- Carries the upper pivots of the right-hand tilt links of a glass lifter.
- Datum: foot of the lift bar; "up" along the bar, "forward" toward the glass.
- The plate lies against the end of an aluminium spacer block, 50 mm wide and 120 mm high, centred 98 mm up and 2 mm back.
- Outer link: turns on a 16 mm shoulder bolt on the spacer's centre, outside the plate. The shoulder goes on into the spacer. Estimated load 9 kN.
- Inner link: turns on a sleeve against the plate's inner face, 7 mm up and 19 mm back, held by an M12 countersunk screw from outside. Estimated load 6.6 kN, 10.5 mm from that face. The outer link passes outside, so the screw's head may not stand out.
- With the glass flat, a turning frame passes below; keep within 25 mm of the inner pivot there.
- 300 a year, outdoors.

The inner pivot decides the thickness, because it hangs below the spacer and its link pushes beside the plate. With 15 mm of 6061-T6 the lever to the plate's middle is 18 mm: 6.6 kN x 18 mm = 119 N m. At the spacer's lower edge the plate is 70 mm wide, which gives 45 MPa beside the weld, where the metal yields at about 110 MPa. A 10 mm plate would see 88 MPa.

The outline is cut by laser. It leaves at least 8 mm round the spacer for the weld fillet, and ends in a nose of 21 mm radius round the inner pivot, inside the 25 mm allowed.

Both pivot holes are made after welding, in line with those of the opposite plate: 16 mm reamed for the shoulder bolt, and 12 mm reamed with a 27.1 mm countersink that sinks the screw's head.

CAD program (CadQuery, mm):

```python
"""Right side plate.

X is forward (toward the glass) and Y up from the foot of the lift bar; Z points outward from the plate's inner face.
The names back and front are seen from the operator: back is the edge toward the glass, front the edge away from it.
"""

from math import asin, atan2, cos, hypot, radians, sin
import cadquery as cq

PLATE_T = 15
WEB_T, WEB_H = 50, 120  # the spacers are centred on the outer pins
BAR_OUTER_PIN, BAR_INNER_PIN = (-2, 98), (-19, 7)
NOSE_R = 21  # of the side plates; with the pads flat it clears the turning frame by 4.5
PIN_D = 16
PIVOT_SCREW = 12
PIVOT_HEAD_D = 26.88


def plate_outline(corners, plane="XY"):
    """Straight edges drawn taut round circles (x, y, r) that are listed anticlockwise."""
    sides = []
    for (x0, y0, r0), (x1, y1, r1) in zip(corners, corners[1:] + corners[:1]):
        out = atan2(y1 - y0, x1 - x0) - radians(90) + asin((r0 - r1) / hypot(x1 - x0, y1 - y0))
        sides.append((
            (x0 + r0 * cos(out), y0 + r0 * sin(out)),
            (x1 + r1 * cos(out), y1 + r1 * sin(out)),
        ))
    outline = cq.Workplane(plane).moveTo(*sides[0][0])
    for (_, end), (following, _) in zip(sides, sides[1:] + sides[:1]):
        outline = outline.lineTo(*end).tangentArcPoint(following, relative=False)
    return outline.close()


(p, q), land = BAR_OUTER_PIN, 8  # the land takes the spacer's fillet
back, front, foot, top = p + WEB_T / 2, p - WEB_T / 2, q - WEB_H / 2, q + WEB_H / 2

result = (
    plate_outline([(*BAR_INNER_PIN, NOSE_R), (back, foot, land), (back, top + 10, land), (front, top + 10 - 10, land)])
    .extrude(PLATE_T)
    .faces(">Z")
    .workplane(origin=(0, 0, 0))
    .pushPoints([BAR_OUTER_PIN])
    .cskHole(PIN_D, PIN_D + 1, 90)
    .pushPoints([BAR_INNER_PIN])
    .cskHole(PIVOT_SCREW, round(PIVOT_HEAD_D + 0.2, 1), 90)
)
```
